A hand-turned screw sets the distance between two towers on a vehicle's load support, and this part carries the screw at its middle. The screw's axis is 120 mm above a 20 mm steel base plate, which is drilled for two M10 screws from below, 30 mm either side of the axis. The 25 mm journal is 140 mm long and runs in a bush of 28 mm outside diameter. A handwheel and a collar are fixed on the journal against this part's two faces and pass the thrust, up to 3 kN if one tower jams. The wheel's rim lies between radii of 58 and 80 mm, 25 mm clear of the face. 60 a year.

The thrust acts 120 mm above the foot, so it tries to tip the bracket: 3 kN x 120 mm = 360 N m. I make it a single upright of 25 mm S355 plate, 100 mm wide. The plate sees 360,000 / (100 x 25² / 6) = 35 MPa, and the two M10 screws, 12.5 mm from the tipping edge, about 14 kN each. The thickness also gives the bush a long seat.

The top ends 40 mm above the axis, with 25 mm chamfers. That brings the upper corners within 53 mm of the axis, inside the wheel's rim, so fingers that close round the upper rim don't meet the plate.

The outline is laser-cut. Foot and bore are then machined in one set-up, which holds the 120 mm height and keeps the screw level. The M10 holes are tapped 18 mm deep into the foot.

The part in build123d (millimetres):

```python
"""Width bracket.

The origin lies on the screw's axis, in one face of the plate; Y points up and Z along the screw, so the foot is at Y = -120.
WIDTH_Z is the axis's height over the underside of the base plate, which is PLATE_T thick.
"""

import math
from build123d import *

PLATE_T = 20
PAD_T = 25
WIDTH_Z = 140
BRACKET_BOLTS_Y = (-30, 30)
PITCH = {3: 0.5, 4: 0.7, 5: 0.8, 6: 1, 8: 1.25, 10: 1.5, 12: 1.75, 16: 2, 22: 1.5}
TAP_DRILL = {3: 2.5, 4: 3.3, 5: 4.2, 6: 5, 8: 6.8, 10: 8.5, 12: 10.2, 16: 14, 22: 20.5}
NY = (0, -1, 0)
UP = (0, 0, 1)
CUT = Mode.SUBTRACT
LEAD_IN = 0.8


def on(point, way):
    """The place at a point whose Z points that way."""
    return Plane(point, z_dir=way).location


def span(u0, u1, v0, v1, radius=0, mode=Mode.ADD):
    """A rectangle between coordinates, in the open sketch."""
    with Locations(((u0 + u1) / 2, (v0 + v1) / 2)):
        if radius:
            RectangleRounded(abs(u1 - u0), abs(v1 - v0), radius, mode=mode)
        else:
            Rectangle(abs(u1 - u0), abs(v1 - v0), mode=mode)


def tap(points, way, size, depth):
    """Blind tapped holes, drilled three pitches deeper than the thread."""
    core, deep = TAP_DRILL[size] / 2, depth + 3 * PITCH[size]
    with Locations(*[on(p, way) for p in points]):
        add(turned([(0, 0), (0, -deep - 0.6 * core), (core, -deep), (core, -depth), (size / 2, -depth), (size / 2, 0)]), mode=CUT)


def seat(points, way, d, depth):
    """Through holes to H7, with a lead-in."""
    with Locations(*[on(p, way) for p in points]):
        add(turned([(0, 0), (0, -depth), (d / 2, -depth), (d / 2, -LEAD_IN), (d / 2 + LEAD_IN, 0)]), mode=CUT)


def chamfered(profile):
    """The corners of a profile; a third number at a corner is its chamfer."""
    out = []
    for before, here, after in zip(profile[-1:] + profile, profile, profile[1:] + profile[:1]):
        if len(here) == 2:
            out.append(here)
            continue
        for other in (before, after):
            share = here[2] / math.dist(here[:2], other[:2])
            out.append(tuple(a + (b - a) * share for a, b in zip(here[:2], other[:2])))
    return out


def turned(profile):
    """The solid that a profile of (radius, z) sweeps about Z."""
    return Solid.revolve(Face(Wire.make_polygon([(r, 0, z) for r, z in chamfered(profile)])), 360, Axis.Z)


WIDTH_BUSH_OD = 28

low = PLATE_T - WIDTH_Z
with BuildPart() as bracket:
    with BuildSketch() as side:
        span(-50, 50, low, 40)
        chamfer(side.vertices().group_by(Axis.Y)[-1], 25)
    extrude(amount=PAD_T)
    seat([(0, 0, PAD_T)], UP, WIDTH_BUSH_OD, PAD_T)
    tap([(y, low, PAD_T / 2) for y in BRACKET_BOLTS_Y], NY, 10, 18)

result = bracket.part
```
